This gear takes power from a 250 rpm motor, lying in the feeder's plane, to a roller that pulls cover film at 144 rpm.

Distances are from the frame's middle plane, along the gear's axis. The motor's pinion is a straight bevel with 12 teeth, module 0.6, 20° flanks and +0.3 profile shift; its axis crosses ours 1.2 mm out. The nylon roller's axis is parallel, 19 mm away. It has 26 teeth of module 0.5 with 30° flanks and 0.45 mm addendum, from 2.35 to 9.1 mm out.

The gear runs on a fixed 3.94 mm steel pin that ends at 9.3 mm. The frame's boss ends at 2 mm, an 8 mm thrust washer with a clip outside it starts at 7.3 mm, and the cover is at 9.5 mm. A film jam puts 0.11 N m on the roller. Two per feeder make 40,000 a year.

Spur and bevel teeth are moulded as one acetal piece, so no joint has to carry torque between them. Acetal also runs dry on the steel pin and against the nylon roller.

The 19 mm centre distance gives 50 spur teeth. The bevel ring then needs 40: 250 x 12/40 x 50/26 = 144 rpm. The ring faces inward, toward the pinion. Its outside is trimmed to 11.7 mm radius, because the roller's tooth tips come within 12.05 mm of the gear's axis.

The spur teeth lie 5.8 to 9.1 mm out. Inside them a recess 1.8 mm deep takes washer and clip and leaves a 1.5 mm rim.

A jam loads the ring with 0.11 x 50/26 = 0.21 N m. Its tooth roots are rounded; their stress is estimated at 36 MPa, still to be tested.

The bore is reamed to 4.00 mm after moulding, for 0.06 mm of play, since looseness there would shift both meshes.

The part in CadQuery (millimetres):

```python
"""Peel gear. The origin is the bevel ring's apex, 1.2 mm out from the frame's middle plane; +z points inward, toward that plane."""

import math
import cadquery as cq


def polar(centre, radius, angle):
    """The place at a radius and angle from a centre."""
    return (centre[0] + radius * math.cos(math.radians(angle)), centre[1] + radius * math.sin(math.radians(angle)))


PINION_TEETH = 12
SHIFT = 0.3
PRESSURE_ANGLE = 20
PEEL_MODULE = 0.5
PEEL_TEETH = 50
PEEL_RING_MODULE, PEEL_RING_TEETH, PEEL_FACE, PEEL_RING_TRIM = 0.6, 40, 3.8, 0.3  # the bevel ring is trimmed to lie inside the spur teeth
PEEL_THINNING = 0.07
NIP_PRESSURE_ANGLE, NIP_ADDENDUM = 30, 0.9  # the roller's flank angle, and its addendum in modules
TRAIN_ANGLE = 55
PEEL_Y = 1.2
PEEL_ANGLE = {-1: -60, 1: -118}
GEAR_IN = 2.15
GEAR_OUT = 9.3
PEEL_PIN_D = 4
THRUST_Y = 7.3
PEEL_GEAR_FACE, PEEL_HUB_D, PEEL_RECESS_R = -4.6, 7.2, 10.4
HUB_PROUD = 0.2
ROOT_R = 0.5


def turned(corners):
    """The solid from half a section (radius, z), revolved about Z."""
    return cq.Workplane("XZ").polyline(corners).close().revolve(360, (0, 0, 0), (0, 1, 0))


def flank(m, teeth, shift, backlash, angle=PRESSURE_ANGLE, addendum=1):
    """(radius, half angle of the tooth) at the root, and at the foot, middle and tip of the involute."""
    alpha, pitch = math.radians(angle), m * teeth / 2
    base, root, tip = pitch * math.cos(alpha), pitch - m * (addendum + 0.25 - shift), pitch + m * (addendum + shift)
    at_base = (m * (math.pi / 2 + 2 * shift * math.tan(alpha)) - backlash) / (2 * pitch) + math.tan(alpha) - alpha
    foot = max(base, root + 0.2 * m)

    def half(radius):
        roll = math.acos(min(base / radius, 1))
        return math.degrees(at_base - math.tan(roll) + roll)

    return [(radius, half(radius)) for radius in (root, foot, (foot + tip) / 2, tip)]


def spur(m, teeth, thinning, first, z):
    """The outline of a moulded spur gear with round roots, at height z, with a tooth at the angle `first`."""
    (root, _), (foot, foot_half), (middle, middle_half), (tip, tip_half) = flank(
        m, teeth, 0, thinning, NIP_PRESSURE_ANGLE, NIP_ADDENDUM
    )
    pitch = 360 / teeth
    outline = cq.Workplane("XY", origin=(0, 0, z)).moveTo(*polar((0, 0), foot, first - foot_half))
    for k in range(teeth):
        a = first + k * pitch
        outline = (
            outline.threePointArc(polar((0, 0), middle, a - middle_half), polar((0, 0), tip, a - tip_half))
            .lineTo(*polar((0, 0), tip, a + tip_half))
            .threePointArc(polar((0, 0), middle, a + middle_half), polar((0, 0), foot, a + foot_half))
            .threePointArc(polar((0, 0), root, a + pitch / 2), polar((0, 0), foot, a + pitch - foot_half))
        )
    return outline.close()


def bevel_point(m, teeth, mate, rise):
    """(radius, z) on a bevel gear's back cone, `rise` above the pitch circle; the apex is the origin."""
    cone = math.atan2(teeth, mate)
    return (m * teeth / 2 + rise * math.cos(cone), -m * mate / 2 + rise * math.sin(cone))


def bevel_gap(m, teeth, mate, shift, backlash, inner, outer):
    """One tooth space of a bevel ring, on +x, between two fractions of the cone distance, with flat flanks and a round root."""
    virtual = teeth / math.cos(math.atan2(teeth, mate))
    root, foot, _, tip = [polar((-m * virtual / 2, 0), r, 180 / virtual - a) for r, a in flank(m, virtual, shift, backlash)]
    top = (tip[0] + (tip[0] - root[0]) * 0.2, tip[1] + (tip[1] - root[1]) * 0.2)
    section = [top, foot, (root[0], 0), (foot[0], -foot[1]), (top[0], -top[1])]

    ends, arcs, faces = [], [], []
    for k in (inner, outer):
        points = []
        for rise, aside in section:
            r, z = bevel_point(m, teeth, mate, rise)
            points.append(cq.Vector(r * k, aside * k, z * k))
        a, b, c, d, e = points
        arc = cq.Edge.makeThreePointArc(b, c, d)
        edges = [cq.Edge.makeLine(a, b), arc, cq.Edge.makeLine(d, e), cq.Edge.makeLine(e, a)]
        faces.append(cq.Face.makeFromWires(cq.Wire.assembleEdges(edges)))
        ends.append(points)
        arcs.append(arc)

    near, far = ends
    for i, j in [(0, 1), (3, 4), (4, 0)]:
        faces.append(cq.Face.makeFromWires(cq.Wire.makePolygon([near[i], near[j], far[j], far[i]], close=True)))
    faces.append(cq.Face.makeRuledSurface(*arcs))
    return cq.Solid.makeSolid(cq.Shell.makeShell(faces))


def bevel_ring(m, teeth, face, apex, base, trim=0):
    """A bevel ring's blank, standing on z = base under its apex."""
    r, z = bevel_point(m, teeth, PINION_TEETH, m * (1 - SHIFT))
    inner, outer = m * teeth / 2 - face, m * teeth / 2 - trim
    return turned([(inner, base), (outer, base), (outer, apex + z * outer / r), (inner, apex + z * inner / r)])


bore = PEEL_PIN_D

back, floor, face, hub = PEEL_Y - GEAR_OUT + HUB_PROUD, PEEL_Y - THRUST_Y, PEEL_GEAR_FACE, PEEL_Y - GEAR_IN
first = PEEL_ANGLE[-1] - TRAIN_ANGLE + 180 / PEEL_TEETH

gear = spur(PEEL_MODULE, PEEL_TEETH, PEEL_THINNING, first, back).extrude(face - back)
gear = gear.union(bevel_ring(PEEL_RING_MODULE, PEEL_RING_TEETH, PEEL_FACE, 0, face, PEEL_RING_TRIM))

gap = bevel_gap(PEEL_RING_MODULE, PEEL_RING_TEETH, PINION_TEETH, -SHIFT, 0.06, 0.62, 1.01)
gaps = cq.Compound.makeCompound(
    [gap.rotate(cq.Vector(0, 0, 0), cq.Vector(0, 0, 1), k * 360 / PEEL_RING_TEETH) for k in range(PEEL_RING_TEETH)]
)
gear = gear.cut(cq.Workplane(obj=gaps))

recess = (
    turned([(0, back), (PEEL_RECESS_R, back), (PEEL_RECESS_R - 0.2, floor), (0, floor)])
    .faces(">Z")
    .edges()
    .fillet(ROOT_R)
)
gear = gear.cut(recess)

boss = (
    cq.Workplane("XY", origin=(0, 0, face - 0.1))
    .circle(PEEL_HUB_D / 2 + 1)
    .extrude(0.1)
    .union(cq.Workplane("XY", origin=(0, 0, face)).circle(PEEL_HUB_D / 2).extrude(hub - face))
    .edges("%CIRCLE")
    .edges(cq.selectors.RadiusNthSelector(0))
    .edges("<Z")
    .fillet(ROOT_R)
)
gear = gear.union(boss)
gear = gear.cut(cq.Workplane("XY", origin=(0, 0, back)).circle(bore / 2).extrude(hub - back))

result = gear
```
